- Joins a rainwater pipe to the drain elbow cast into a concrete post base.
- Datum: floor of the round seat in the base, on the drain's axis. The seat is 88 mm in diameter and 35 mm deep, and its rim is the top of the base. Nothing may stand above the rim.
- Below the seat the elbow's bore is 80 mm and runs straight for 55 mm.
- From above comes a PVC pipe, 80 mm outside, 1.5 mm wall, 2.5 m long. It stands on this part, its end no more than 5 mm above the seat floor.
- Load: the pipe's weight, 13 N.
- Rainwater and fine dirt pass through. Keep at least 65 mm of clear bore, and let no water out at the joints as it runs down.
- Buried, out of the sun, never serviced.
- 2,000 a year.

Water stays inside the joints if each upper piece sits inside the lower one. So this is a socket for the pipe above and a spigot for the elbow below, with a 3 mm floor between them that carries the pipe's end.

PVC suits a buried drain and matches the pipe. I injection mould it, with the parting at the floor and at least 1 degree of draft away from it on every long face, so nothing undercuts.

The fits are loose enough to push together by hand. The socket is 80.8 mm at its floor and opens to 82.1 mm at the mouth, which leads the pipe in. The spigot is 79.2 mm at its root and 77.9 mm at its tip, in the 80 mm bore. The narrowest bore is 71.9 mm. Outside, the sleeve is 86.8 mm at most, inside the 88 mm seat, and its 35 mm socket ends flush with the base.

The part in OpenSCAD (millimetres):

```openscad
// Drain sleeve. Socket for the 80 mm pipe above z = 0, spigot for the base's elbow below; it lies flush in the base.

$fn = 180;

PIPE_D = 80;
FITTING_T = 3;
FITTING_PLAY = 0.4;
DRAFT = 1;
SLEEVE_L = 35;

socket = PIPE_D / 2 + FITTING_PLAY;
spigot = PIPE_D / 2 - FITTING_PLAY;
taper = (SLEEVE_L + FITTING_T) * tan(DRAFT);

module sleeve() {
    rotate_extrude()
        polygon([
            [spigot, 0],
            [socket + FITTING_T, 0],
            [socket + FITTING_T, FITTING_T],
            [socket + FITTING_T - taper, SLEEVE_L],
            [socket + taper, SLEEVE_L],
            [socket, FITTING_T],
            [spigot - FITTING_T - taper, FITTING_T],
            [spigot - FITTING_T, -SLEEVE_L],
            [spigot - taper, -SLEEVE_L],
        ]);
}

sleeve();
```
